One pull on this trigger opens a paint spray gun's air valve first and its paint needle second. It swings on a 3.9 mm pin through a boss 11.5 mm wide, with clips 15.3 mm apart; at rest, the air stem's round nose lies 33 mm below the pin and 8.6 mm ahead of it, and the needle, 3.45 mm thick, crosses 19.5 mm below the pin with a 6.1 mm collar face 6.4 mm ahead. The stem must move back 1 to 2 mm before the collar does, then reach 7.5 mm while the collar reaches 3.7 mm, short of a barrel that begins 9 mm behind the pin; fingers pull about 65 mm below the pin, with up to 100 N against the needle's stop, and 20,000 triggers are needed a year. Ahead of rest it must swing free of the stem, so that the air valve always shuts, before its web meets the forward stop: a boss 15.4 mm across, whose axis lies 13.5 mm ahead of the pin and 5.5 mm below it.

Both travels come from one flat web, leaning 5° at rest. It touches the stem, and the collar waits 0.8 mm behind it, so the stem moves 1.6 mm first. A swing of 13° gives the full 7.5 and 3.7 mm.

The trigger is a channel of 1.5 mm S355 steel, blanked, pressed and nickel plated. It is 15 mm wide, which leaves 0.25 mm on each side of the boss and 0.15 mm to each clip. The ears have 4.1 mm holes. A 4.5 mm slot clears the needle and leaves the web bearing on 0.8 mm of collar at each side.

A 100 N squeeze bends it most at the needle: 100 × 45.5 = 4,550 N·mm. The two flanges, 10.6 mm deep there, carry that alone at 81 MPa; the web beside the slot sees about 167 N × 3.7 mm / 3 mm³ = 206 MPa. Lower down it narrows to 10 or 11 mm for the fingers.

The model, in CadQuery:

```python
"""Trigger. The origin is on the pin's axis, x runs back, and the web is drawn upright; at rest it is turned 5°, foot forward."""

import cadquery as cq

EAR_HOLE = 4.1
SHEET = 1.5
WEB = 7.2
WEB_TOP = -12.3
SLOT_END = -24.2
TRIGGER_HALF = 7.5
TRIGGER_ROWS = [(-WEB, -36.5, 0, TRIGGER_HALF, 2.5), (-6, -43.5, 13, 6.8, 3.2), (-4.1, -52, 10, 5.9, 4.2), (-3, -60.5, 4, 5.4, 4.5),
                (-3, -69.5, -6, 5.3, 4.5), (-4.5, -76, -24, 5.2, 4.3), (-7.6, -80.5, -46, 5.1, 3.8), (-13.4, -84, -68, 4.9, 3)]
TRIGGER_EDGE = [(1.8, -34.5), (3.2, -43.5), (4.7, -52), (4.9, -61), (3.9, -70), (1.5, -77), (-3.8, -82.3), (-10.6, -84.6)]
NEEDLE_D = 3.5


def section(half, radius, inset):
    """A wire across the trigger, with its two corners at the web rounded."""
    corners = [(inset, inset - half), (16 + inset, inset - TRIGGER_HALF), (16 + inset, TRIGGER_HALF - inset), (inset, half - inset)]
    wire = cq.Wire.makePolygon([cq.Vector(x, y, 0) for x, y in corners], close=True)
    return wire.fillet2D(radius - inset, [v for v in wire.Vertices() if v.X < 8])


def trigger_form(inset=0):
    """The solid whose face is the trigger's outside, or lies inset from it."""
    sections = [section(half, radius, inset).moved(cq.Location(cq.Vector(x, 0, z), cq.Vector(0, 1, 0), -lean))
                for x, z, lean, half, radius in TRIGGER_ROWS]
    blade = cq.Solid.makeLoft(sections)
    top = cq.Solid.extrudeLinear(sections[0], [], cq.Vector(0, 0, 44))
    return cq.Workplane(obj=blade).union(cq.Workplane(obj=top))


side = (
    cq.Workplane("XZ")
    .spline(TRIGGER_EDGE)
    .lineTo(-16, -75)
    .lineTo(-9, WEB_TOP)
    .lineTo(-4.5, WEB_TOP)
    .lineTo(-4.5, 5)
    .lineTo(5.5, 5)
    .lineTo(4.5, -9.5)
    .close()
    .extrude(10, both=True)
    .edges("|Y and >Z")
    .fillet(4.5)
)

web = cq.Workplane("YZ", origin=(0, 0, WEB_TOP))

trigger = (
    trigger_form()
    .cut(trigger_form(SHEET))
    .intersect(side)
    .cut(web.rect(2 * (TRIGGER_HALF - SHEET), 30, centered=(True, False)).extrude(-10))
    .cut(web.slot2D(2 * (WEB_TOP - SLOT_END), NEEDLE_D + 1, 90).extrude(-10))
    .cut(web.polygon(4, 10).extrude(-10))  # the slot's mouth flares, so that the forward stop bears beside the flanges
    .cut(cq.Workplane("XZ").circle(EAR_HOLE / 2).extrude(10, both=True))
)

result = trigger
```
